A robot's docking station carries clean water on one side and dirty water on the other, at least 2.5 litres each, in tanks that people lift out to fill and empty. Take the tank's centre on the well floor as datum, with x toward the station's outer side: there is room at the top from x = -64 to +66 and y = ±86, with 76 mm corners on the outer side, and a lid closes the tank 236 mm up; at the floor the outer side and both ends are 2.5 mm closer. Two silicone sockets of 8 mm bore stand 5 mm above the floor at (-23, ±55), and inside the tank a 10 mm standpipe or a valve of similar size sits over each. At the datum the well floor has a recess 8 mm across and 0.5 mm deep. The dirty tank is pumped down to 0.07 bar below the air outside, a full tank weighs about 4 kg, and 120,000 tanks a year are needed for 60,000 stations.

The sockets lie symmetrically about y = 0, so one shape turned by 180° serves both sides and one tool makes all 120,000. I choose moulded polypropylene, which water and detergent don't attack and which welds to a lid of the same plastic.

The plan is 126 × 166 mm with 73 mm outer corners that follow the well. Walls are 2 mm with 0.6° of draft. After draft and the lid's finger well it holds about 3.7 litres.

The floor stands 5.6 mm up, just clear of the sockets. Three pegs carry the weight, a fourth in the middle has the sprue mark and hangs clear, and two tapered spigots about 9 mm across squeeze into the 8 mm bores. Inside, sockets 8 mm deep grip the standpipes.

The weak spot is the flat side under vacuum. Plate figures give about 20 MPa and 10 mm of inward bowing before the wall stiffens as it stretches. The pipes are clear of that, but it has to be tested.

The part in CadQuery (millimetres):

```python
"""Water tank. One shape for clean and dirty water; two spigots plug into the well's ports."""

import cadquery as cq

THIN = 2.0
DRAFT = 1.0
TALL_DRAFT = 0.6
LID_CORNER = 76
TANK_W = 126
TANK_D = 166
TANK_H = 236
TANK_FOOT = 5.6
TANK_PORTS = [(-23, -55), (-23, 55)]
PIPE_D = 10


def discs(d, spots, z0, z1, taper=DRAFT):
    """Round solids that have the diameter at z0 and narrow by the draft toward z1."""
    return (
        cq.Workplane("XY", origin=(0, 0, z0))
        .pushPoints(spots)
        .circle(d / 2)
        .extrude(z1 - z0, taper=taper)
    )


def tank_plan(inset=0):
    return (
        cq.Sketch()
        .rect(TANK_W - 2 * inset, TANK_D - 2 * inset)
        .vertices("<X")
        .fillet(10 - inset)
        .reset()
        .vertices(">X")
        .fillet(LID_CORNER - 3 - inset)
        .reset()
    )


def tank_body(inset, floor):
    return (
        cq.Workplane("XY", origin=(0, 0, TANK_H))
        .placeSketch(tank_plan(inset))
        .extrude(floor - TANK_H, taper=TALL_DRAFT)
    )


TANK_SOCKET_TOP = TANK_FOOT + THIN + 8

result = (
    tank_body(0, TANK_FOOT)
    .cut(tank_body(THIN, TANK_FOOT + THIN))
    .union(discs(9.2, TANK_PORTS, TANK_FOOT + 1, 0))
    .union(discs(4.8, [(0, 0), (40, 0), (-50, 70), (-50, -70)], TANK_FOOT + 1, 0, 3))
    .union(discs(PIPE_D + 4, TANK_PORTS, TANK_FOOT + 1, TANK_SOCKET_TOP))
    .cut(discs(PIPE_D - 0.08, TANK_PORTS, TANK_FOOT + THIN, TANK_SOCKET_TOP, 0))
    # Chamfers for bores that open upward.
    .cut(discs(PIPE_D - 0.2, TANK_PORTS, TANK_SOCKET_TOP - 0.8, TANK_SOCKET_TOP + 0.1, -45))
    .cut(discs(6, TANK_PORTS, 0, TANK_FOOT + THIN, 0))
)
```
